This part carries a press's whole foil feed on the frame. 200 a year. x is from the press's middle, z from the floor.

Frame: two vertical edges centred at x = ±90, with M8 screws at z = 970 and 991.
Left: supply spindle, M8 screw, (-310, 982); stripper hanger, M8 thread, (-230, 982).
Right:
- feed roller bush, 20 mm seat, 12 mm long, (314, 998);
- gear motor, four M5 at ±29 mm around it;
- pinch roller's block, 24 x 20 mm, centred at (363, 998), sliding 3 mm either way in x; a spring pushes it left, set by an M8 screw from the right;
- release shaft, 6.8 mm, (384, 973), and its M5 stop at (371, 982);
- stripper arm, M8 thread, (260, 998);
- front cheek, 300 mm in front on four tie rods, each held by an M6 countersunk screw from behind, at x = 250 and 406, z = 973 and 1,023;
- rewind bearing housing, 25 mm seat, (314, 1,107).

The right-hand group weighs about 13 kg, centred at about x = 330 and 140 mm in front of the plate. Rollers and rewind must stay parallel.

Roller, pinch block, release shaft and rewind must keep their distances, so I put all their rear seats in one plate instead of bolting a cheek and a post to a rail. One laser cut sets the pattern; bearing seats are then reamed and threads tapped. The paint keeps off the seats.

The plate is 12.7 mm mild steel. That gives the 12 mm bush its full length and leaves 2.3 mm on either side of the M8 thread that runs in from the right edge for the nip screw.

The rail is 41 mm high and reaches from x = -335 to the cheek, which spans x 228 to 422 and z 960 to 1,043. A post 64 mm wide rises from it to z = 1,129 for the rewind.

The 13 kg and 2 kg of the plate itself hang 240 mm outside the frame screws. With both screw holes taken off, 147 N x 240 mm / 2,250 mm³ is 16 MPa. The 13 kg also hang 140 mm in front of the plate and twist the rail: 128 N x 140 mm / 1,790 mm³ is 10 MPa of shear. Together that is √(16² + 3 x 10²) = 24 MPa, a tenth of the 235 MPa at which mild steel yields.

The pinch block's window is 30 x 20.6 mm, and a 13 mm high slot beside it holds the spring.

The model, in CadQuery:

```python
"""Foil rail. Here y is the height above the floor, and z runs forward from the plate's rear face."""

from math import asin, cos, degrees, radians, sin
import cadquery as cq

PLATE_1_2 = 12.7
PLATE_5_8 = 15.88
CLEAR = {3: 3.4, 4: 4.5, 5: 5.5, 6: 6.6, 8: 9, 10: 11, 12: 13.5}  # ISO 273 clearance holes
SINK = 2.24  # ISO 10642 head, in thread diameters


def grid(xs, ys):
    return [(x, y) for x in xs for y in ys]


def corners(dx, dy, x=0, y=0):
    return grid((x - dx, x + dx), (y - dy, y + dy))


def about(centre, points):
    return [(centre[0] + x, centre[1] + y) for x, y in points]


FRAME_HALF = 98
SIDE_X = FRAME_HALF - PLATE_5_8 / 2
RAIL_END = -335
RAIL_Z = 960
RAIL_TOP = 1001
CHEEK_XS = (228, 422)
REAR_TOP = 1043
POST_W = 64
FEED_X, FEED_Z, REWIND_Z, SUPPLY_AT = 314, 998, 1107, (-310, 982)
RAIL_SCREW_ZS, POST_TOP = (970, 991), REWIND_Z + 22
TIES = corners(78, 25, 328, FEED_Z)
PIVOTS = [(-230, 982), (260, FEED_Z)]
ROLLER_D = 54
PINCH_D = 44.45
NIP_SQUEEZE = 0.2
NIP_LIFT = 3
PINCH_X = FEED_X + (ROLLER_D + PINCH_D) / 2 - NIP_SQUEEZE
BLOCK_L = 24
BLOCK_H = 20
SLOT_END = 402
CAM_AT = (384, 973)
CAM_PIN = 7
CAM_TURN = 100
LEVER_W = 14
LEVER_STOP_R = 16
LEVER_MEETS = degrees(asin((LEVER_W + 8.5) / 2 / LEVER_STOP_R))  # the release shaft's lever has an arm and a finger, which each stop on the head of one M5 screw
LEVER_STOP = (CAM_AT[0] + LEVER_STOP_R * cos(radians(CAM_TURN + LEVER_MEETS)), CAM_AT[1] + LEVER_STOP_R * sin(radians(CAM_TURN + LEVER_MEETS)))
SEAT_D = 20
HOUSING_D = 25
MOTOR_BOLTS = corners(29, 29)


def cheek_features(cheek):
    """What both cheeks have: the roller's seat, the pinch block's window, and the holes for ties, arm and nip screw."""
    return (
        cheek.faces(">Z").workplane(origin=(0, 0, 0))
        .pushPoints([(FEED_X, FEED_Z)]).hole(SEAT_D)
        .moveTo(PINCH_X, FEED_Z).rect(BLOCK_L + 2 * NIP_LIFT, BLOCK_H + 0.6).cutThruAll()
        .moveTo((PINCH_X + SLOT_END) / 2, FEED_Z).rect(SLOT_END - PINCH_X, 13).cutThruAll()
        .pushPoints([PIVOTS[1]]).hole(8)
        .faces(">X").workplane(origin=(CHEEK_XS[1], FEED_Z, PLATE_1_2 / 2))
        .hole(8, CHEEK_XS[1] - SLOT_END)
        # on the rear face's workplane, y runs down
        .faces("<Z").workplane(origin=(0, 0, 0))
        .pushPoints([(x, -z) for x, z in TIES])
        .cskHole(CLEAR[6], 2 * SINK * 3, 90)
    )


(x0, x1), post = CHEEK_XS, POST_W / 2
rail = (
    cq.Workplane("XY")
    .polyline([(RAIL_END, RAIL_Z), (x1, RAIL_Z), (x1, REAR_TOP), (FEED_X + post, REAR_TOP), (FEED_X + post, POST_TOP), (FEED_X - post, POST_TOP),
               (FEED_X - post, REAR_TOP), (x0, REAR_TOP), (x0, RAIL_TOP), (RAIL_END, RAIL_TOP)])
    .close()
    .extrude(PLATE_1_2)
    .edges("|Z").edges(">Y").chamfer(8)
    .edges("|Z").fillet(3)
)
rail = (
    cheek_features(rail)
    .faces(">Z").workplane(origin=(0, 0, 0))
    .pushPoints([(FEED_X, REWIND_Z)]).hole(HOUSING_D)
    .pushPoints([CAM_AT]).hole(CAM_PIN)
    .pushPoints(grid((-SIDE_X, SIDE_X), RAIL_SCREW_ZS) + [SUPPLY_AT]).hole(CLEAR[8])
    .pushPoints([PIVOTS[0]]).hole(8)
    .pushPoints(about((FEED_X, FEED_Z), MOTOR_BOLTS) + [LEVER_STOP]).hole(5)
)

result = rail
```
